Carries the balance weights of a hospital stand. x runs rearwards from its pivot, y up, depth from the hub's face.
- Hub: spigot 76 across, 6 high; six M8 threads on a 92 circle, two of them at y 0; a 58 mm nut passes through.
- Weight ring and brake, 165 across, at depth 20: three M8 on a 145 circle.
- Trim drive, also at depth 20: two feet 14 x 124 at x 195 and 457, M6 at y ±53.
- Outer weight behind the back: M10 at x 335 and 425, y ±40.
- Inner weight, 80 thick: M8 at (508, ±42) and (320, ±74.5).
- Flat cover at depth 110, on 14 mm posts, 93 long, with M5 threads at (100, -70), (215, 73), (270, -73), (515, 0).
- An 18 mm hose enters at (265, 72), through a grommet for a 22 hole.

Loaded it weighs 78 kg and passes 290 N m to the hub. Its own mass counts as balance. 60 a year.

Mass is welcome here, so I cast the arm in iron: it is housing and counterweight in one. The shape is a tub 652 long, 194 wide and 110 deep, with round ends and 1.2° draft so that it leaves the sand.

The floor is 22 thick, since every weight and the hub pull on it. The walls only carry the cover's edge and are 7. Floor and walls come to about 24 kg.

Three recesses take the floor down to depth 20 for the brake's ring and the trim drive's two feet, and four small ones seat the cover's posts, so the rest of the floor can stay as cast. The hub's spigot sits in a 76 bore 7 deep; beyond it the hole narrows to 70, which still passes the nut and leaves metal beside the M8 heads. Those heads and the outer weight's are sunk from inside. The cover's screws are countersunk from the back, so its face stays plain.

CAD program (CadQuery, mm):

```python
"""Weight arm. Here x runs forwards, so the arm lies at negative x; the hub's face is at z = 187, and depth runs up from it."""

import cadquery as cq

CLEAR_OF = {3: 3.4, 4: 4.5, 5: 5.5, 6: 6.6, 8: 9, 10: 11, 12: 13.5}
SPOT_OF = {3: 6.5, 4: 7.5, 5: 9.5, 6: 10.5, 8: 15, 10: 18, 12: 20}
BRAKE_ARM = (165, 125, 145, 8, 6, 66, 34, 9, 30, 60, (12, 49), 8, 3.3)
LEAD_IN = 0.5
DRAFT = 1.2
HOSE_HOLE = 22
POST_L = 93
ARM_L = 458
ARM_R = 97
ARM_Z = (187, 297)
ARM_WALL = 7
ARM_FLOOR = 22
ARM_SEAT = 207
SLEEVE_PILOT = 76
SLEEVE_PCD = 92
PILOT_DEPTH, NUT_WAY = 7, 70  # the recess for the hub's spigot, and the bore round the nut beyond it
ARM_POSTS = [(-100, -70), (-215, 73), (-270, -73), (-515, 0)]
WEIGHT_SCREWS = [(x, y) for x in (-335, -425) for y in (-40, 40)]
TAIL_SCREWS = [(x, s * y) for x, y in ((-508, 42), (-320, 74.5)) for s in (1, -1)]
ARM_HOSE_AT = (-265, 72)
TRIM_X = (-450, -202)
STAND = (14, 124, 22)
STAND_X = (TRIM_X[0] - STAND[0] / 2, TRIM_X[1] + STAND[0] / 2)
STAND_SCREWS = (-53, 53)


def facing_down(z):
    """A workplane at height z that looks down; its y runs backwards."""
    return cq.Workplane(cq.Plane(origin=(0, 0, z), xDir=(1, 0, 0), normal=(0, 0, -1)))


def arm_slab(inset, z0, z1):
    """The arm's outline, extruded down from z0 to z1; it narrows on the way."""
    return (
        facing_down(z0)
        .center(-ARM_L / 2, 0)
        .slot2D(ARM_L + 2 * (ARM_R - inset), 2 * (ARM_R - inset))
        .extrude(z0 - z1, taper=DRAFT)
    )


back, rim = ARM_Z
floor = back + ARM_FLOOR
on_floor = cq.Workplane("XY", origin=(0, 0, floor))
on_seat = cq.Workplane("XY", origin=(0, 0, ARM_SEAT))
on_back = facing_down(back)

# A cast tub with draft, parted at its rim
room = arm_slab(ARM_WALL, rim, floor).faces("<Z").edges().fillet(3)
part = arm_slab(0, rim, back).cut(room)

# The hub: pilot with a lead-in, bore round the nut, and the brake's seat
hub = (
    cq.Workplane("XZ")
    .polyline(
        [
            (0, back),
            (SLEEVE_PILOT / 2 + LEAD_IN, back),
            (SLEEVE_PILOT / 2, back + LEAD_IN),
            (SLEEVE_PILOT / 2, back + PILOT_DEPTH),
            (NUT_WAY / 2, back + PILOT_DEPTH),
            (NUT_WAY / 2, ARM_SEAT),
            (BRAKE_ARM[0] / 2 + 1, ARM_SEAT),
            (BRAKE_ARM[0] / 2 + 1, floor),
            (0, floor),
        ]
    )
    .close()
    .revolve(360, (0, 0, 0), (0, 1, 0))
)
part = part.cut(hub)

# Seats for the stands
part = (
    part.copyWorkplane(on_floor)
    .pushPoints([(x, 0) for x in STAND_X])
    .slot2D(STAND[1] + 18, 22, 90)
    .cutBlind(ARM_SEAT - floor)
)

# Screws of the sleeve, the brake and the stands
part = (
    part.copyWorkplane(on_seat)
    .polarArray(SLEEVE_PCD / 2, 0, 360, 6)
    .cboreHole(CLEAR_OF[8], SPOT_OF[8], 9, ARM_SEAT - back)
    .copyWorkplane(on_seat)
    .polarArray(BRAKE_ARM[2] / 2, 0, 360, 3)
    .hole(8, ARM_SEAT - back)
    .copyWorkplane(on_seat)
    .pushPoints([(x, y) for x in STAND_X for y in STAND_SCREWS])
    .hole(6, ARM_SEAT - back)
)

# Weights, posts, hose and tail
part = (
    part.copyWorkplane(on_floor)
    .pushPoints(WEIGHT_SCREWS)
    .cboreHole(CLEAR_OF[10], SPOT_OF[10], 11, ARM_FLOOR)
    .copyWorkplane(on_floor)
    .pushPoints(ARM_POSTS)
    .hole(19, floor - rim + POST_L)
    .copyWorkplane(on_back)
    .pushPoints([(x, -y) for x, y in ARM_POSTS])
    .cskHole(CLEAR_OF[5], 2 * 1.12 * 5, 90, ARM_FLOOR)  # for ISO 10642
    .copyWorkplane(on_floor)
    .pushPoints([ARM_HOSE_AT])
    .hole(HOSE_HOLE, ARM_FLOOR)
    .copyWorkplane(on_floor)
    .pushPoints(TAIL_SCREWS)
    .hole(8, ARM_FLOOR)
)

result = part
```
